- In a lubricator's sight dome, oil must rise in view, pass a needle and fall as countable drops. This part separates the rising oil from the falling drops.
- Heights are above the ports' axis, on the dome's axis.
- Body: a well 14.4 mm across, floor at 9, top edge at 10.5. The oil comes up beside the well, 8.6 mm from the axis; the drops leave through the well's floor.
- Seal: an 11 x 1.5 O-ring on the well's floor keeps the two sides apart.
- Dome: bore 16 mm at the bottom and 15.5 at its roof at 35, which presses this part down. The needle's M8x0.75 hole opens in the middle of that roof. Ribs under the roof guide a 13.5 mm top.
- Needle from above: tapers from 1.55 to 1.25 mm over 4.3 mm. It must close the oil's way when its 1.5 mm section is at 34.
- About 0.1 bar between the two sides; VG32 oil.
- The drops must be seen from all round.
- Needed: 20,000 a year.

A cup standing upside down does it: oil climbs outside, enters through the top and drips inside. Since one looks through both walls, it is moulded in clear polycarbonate.

The outside is 14 mm at the foot and 13.5 at the top, which leaves the oil only about 1 mm to fill, so drops start soon. The roof's upper face lies at 34 with a 1.5 mm orifice, where the needle's taper closes it. Three pads, 1 mm high, meet the dome's roof, and the oil reaches the orifice between them.

Under the roof a spout hangs 4 mm down, so the drop lets go at its tip and doesn't creep along the ceiling. Its bore widens to 1.7 mm for the core.

The foot at 10.15 squeezes the O-ring to 1.15 mm, 23%. A 10.6 mm spigot inside the ring keeps it from being pushed inwards, and ends 0.4 mm above the floor so that it never takes the load.

CAD program (FreeCAD, mm):

```python
"""Drip nozzle. A cup upside down; oil rises round it and drips from its spout. The spigot at its foot backs the O-ring."""

import math
import FreeCAD as App
import Part
from FreeCAD import Vector

DRAFT = 0.6
DOME_RIB_Z = 35
NOZZLE_D, NOZZLE_ID, NOZZLE_ROOF, NOZZLE_TOP_Z, ORIFICE = 14, 8.6, 1.8, 34, 1.5
NOZZLE_FOOT_Z = 10.15
NOZZLE_SPIGOT_D = 10.6
WELL_Z = 9
NEEDLE_THREAD = (8, 0.75)


def lean(height, angle=DRAFT):
    """What draft takes off a diameter over that height."""
    return 2 * abs(height) * math.tan(math.radians(angle))


def turned(*outline):
    """Revolves corners (diameter, z) or (diameter, z, radius) about the z axis."""
    corners = [Vector(d / 2, 0, z) for d, z, *_ in outline]
    edges = []
    first = last = None
    for i, corner in enumerate(corners):
        start = end = corner
        arc = None
        if len(outline[i]) == 3:
            radius = outline[i][2]
            back = (corners[i - 1] - corner).normalize()
            ahead = (corners[(i + 1) % len(corners)] - corner).normalize()
            half = back.getAngle(ahead) / 2
            start = corner + back * (radius / math.tan(half))
            end = corner + ahead * (radius / math.tan(half))
            middle = corner + (back + ahead).normalize() * (radius / math.sin(half) - radius)
            arc = Part.Arc(start, middle, end).toShape()
        if last is None:
            first = start
        else:
            edges.append(Part.LineSegment(last, start).toShape())
        if arc:
            edges.append(arc)
        last = end
    edges.append(Part.LineSegment(last, first).toShape())
    return Part.Face(Part.Wire(edges)).revolve(Vector(0, 0, 0), Vector(0, 0, 1), 360)


NOZZLE_TOP_D = NOZZLE_D - lean(NOZZLE_TOP_Z - NOZZLE_FOOT_Z)

end, under = WELL_Z + 0.4, NOZZLE_TOP_Z - NOZZLE_ROOF
nozzle = turned((NOZZLE_ID, end), (NOZZLE_SPIGOT_D, end), (NOZZLE_SPIGOT_D, NOZZLE_FOOT_Z), (NOZZLE_D, NOZZLE_FOOT_Z), (NOZZLE_TOP_D, NOZZLE_TOP_Z, 1),
                (ORIFICE, NOZZLE_TOP_Z), (ORIFICE, under), (ORIFICE + 0.2, under - 4), (ORIFICE + 2.2, under - 4), (ORIFICE + 2.6, under, 0.4),
                (NOZZLE_ID - lean(under - end), under, 0.5))

# pads on which the dome bears
pad = Part.makeBox(1.3, 2, DOME_RIB_Z - NOZZLE_TOP_Z, Vector(NEEDLE_THREAD[0] / 2 + 1 - 1.3 / 2, -1, NOZZLE_TOP_Z))
pads = [pad.rotated(Vector(0, 0, 0), Vector(0, 0, 1), angle) for angle in (0, 120, 240)]

result = nozzle.multiFuse(pads).removeSplitter()
Part.show(result)
```
